Inside a car's differential, this bevel gear drives one driveshaft. It meshes with two opposite 10-tooth pinions, module 4.5, 25° pressure angle, on an axis square to its own; their cones are made for a 14-tooth mate. Measure from the point where the axes cross. A thrust washer, 36 × 45 mm, has its near face at 28 mm. Behind it the carrier offers a 36 mm bearing bore that ends at 40 mm. The driveshaft enters through that bore and has 25 splines of module 1, with a 20° pressure angle and an outside diameter of 27 mm. An 18 mm cross pin passes through the crossing point. Full engine torque in first gear puts 1,380 Nm on each side gear, shared by the two pinions. Two per car, 400,000 a year, running in gearbox oil.

Two pinions share the torque, so each mesh carries 1,380/0.0261/2 = 26 kN at the mean tooth radius. Teeth of that size can be forged to shape, which at this volume saves cutting them. The gear is precision-forged in 16MnCr5, then turned, broached, carburised and ground.

The teeth take the outer third of the cone, about 13 mm. Their inner ends stay clear of the cross pin. The flat back stands at 27.9 mm, 0.1 mm off the washer.

A 35.95 mm hub runs in the carrier's bore and stops at 39 mm, 1 mm short of its end. The hub also lengthens the spline to about 21 mm, which keeps its flank pressure at 110 kN/(25 × 1.8 × 21 mm²), or roughly 115 MPa with all teeth sharing. The wall outside the spline is 4.4 mm.

The part in FreeCAD (millimetres):

```python
"""Side gear."""

from math import acos, cos, degrees, hypot, pi, radians, sin, tan
import FreeCAD as App
import Part
from FreeCAD import Vector


def polar(r, angle):
    return r * cos(radians(angle)), r * sin(radians(angle))


def pitch_r(module, teeth):
    return module * teeth / 2


def tip_r(module, teeth):
    return pitch_r(module, teeth) + module


DRIVE_SPLINE = (1, 25)  # module, teeth
END_PLAY = 0.1
RUNNING = 0.025
EDGE = 0.6
BEVEL_MODULE, SIDE_TEETH, PINION_TEETH, BEVEL_PRESSURE, BEVEL_BACKLASH, TOE = 4.5, 14, 10, 25, 0.4, 0.66
SIDE_BACK = 28
SIDE_HUB_R = 18
SIDE_END = 39


def tooth_angles(teeth):
    return [180 + 360 * (k + 0.5) / teeth for k in range(teeth)]


def spline_outline(module, teeth, inner, outer, play):
    """Straight flanks that touch the involute at the pitch circle."""
    pitch = pitch_r(module, teeth)

    def half(r):
        return degrees((pi * module / 4 + play - (r - pitch) * tan(radians(20))) / pitch)

    return [
        polar(r, a + side * half(r))
        for a in tooth_angles(teeth)
        for r, side in ((inner, -1), (outer, -1), (outer, 1), (inner, 1))
    ]


def socket_outline(module, teeth):
    return spline_outline(module, teeth, pitch_r(module, teeth) - 0.8 * module, tip_r(module, teeth) + 0.04, 0.02)


def on_back_cone(teeth, height, share=1):
    """The point (r, z) that stands so high over the pitch circle of a bevel gear, whose apex is the origin."""
    mate = SIDE_TEETH + PINION_TEETH - teeth
    return tuple(share * (BEVEL_MODULE * a / 2 + height * b / hypot(teeth, mate)) for a, b in ((teeth, mate), (mate, -teeth)))


def bevel_outline(teeth, back):
    """Toe, face cone and back cone, from the apex's side to the back face."""
    tip, root = 0.8 * BEVEL_MODULE, -BEVEL_MODULE
    (r0, z0), (r1, z1) = on_back_cone(teeth, 0), on_back_cone(teeth, root)
    return [
        on_back_cone(teeth, root - 0.8, TOE),
        on_back_cone(teeth, tip, TOE),
        on_back_cone(teeth, tip),
        (r0 + (r1 - r0) * (back - z0) / (z1 - z0), back),
    ]


def bevel_gap(teeth):
    """The gap at +X between straight teeth with involute flanks."""
    mate, pressure = SIDE_TEETH + PINION_TEETH - teeth, radians(BEVEL_PRESSURE)
    virtual = BEVEL_MODULE * teeth / 2 * hypot(teeth, mate) / mate
    pitch = Vector(teeth, 0, mate) * (BEVEL_MODULE / 2)
    sides = []
    for height in (-BEVEL_MODULE, 0, BEVEL_MODULE):
        r, z = on_back_cone(teeth, height)
        if height >= 0:
            here = acos(min(1, virtual * cos(pressure) / (virtual + height)))
            half = (pi * BEVEL_MODULE + BEVEL_BACKLASH) / 4 / virtual - tan(pressure) + pressure + tan(here) - here
        else:
            half = 0.42 * BEVEL_MODULE / (virtual + height)
        ray = Vector(*polar(r, degrees(half) * hypot(teeth, mate) / mate), z)
        sides.append(ray * (pitch.dot(pitch) / ray.dot(pitch)))
    other = [Vector(p.x, -p.y, p.z) for p in sides]
    peak = pitch + (Vector(sides[2].x, 0, sides[2].z) - pitch) * 2

    def section(k):
        a, b, c = (p * k for p in sides)
        d, e, f = (p * k for p in other)
        return Part.Wire([
            Part.Arc(a, b, c).toShape(),
            Part.makeLine(c, peak * k),
            Part.makeLine(peak * k, f),
            Part.Arc(f, e, d).toShape(),
            Part.makeLine(d, a),
        ])

    return Part.makeLoft([section(TOE - 0.1), section(1.1)], True, True)


SIDE_OUTLINE = [
    *bevel_outline(SIDE_TEETH, SIDE_BACK - END_PLAY),
    (SIDE_HUB_R - RUNNING, SIDE_BACK - END_PLAY),
    (SIDE_HUB_R - RUNNING, SIDE_END - EDGE),
    (SIDE_HUB_R - RUNNING - EDGE, SIDE_END),
]

profile = [Vector(r, 0, z) for r, z in [(0, SIDE_OUTLINE[0][1]), *SIDE_OUTLINE, (0, SIDE_END)]]
gear = Part.Face(Part.makePolygon(profile + profile[:1])).revolve(Vector(0, 0, 0), Vector(0, 0, 1), 360)

gap = bevel_gap(SIDE_TEETH)
for k in range(SIDE_TEETH):
    gear = gear.cut(gap.rotated(Vector(0, 0, 0), Vector(0, 0, 1), 360 * k / SIDE_TEETH))

# takes a driveshaft of 25 splines, module 1
outline = [Vector(x, y, 0) for x, y in socket_outline(*DRIVE_SPLINE)]
socket = Part.Face(Part.makePolygon(outline + outline[:1])).extrude(Vector(0, 0, 60))

result = gear.cut(socket).removeSplitter()
Part.show(result)
```
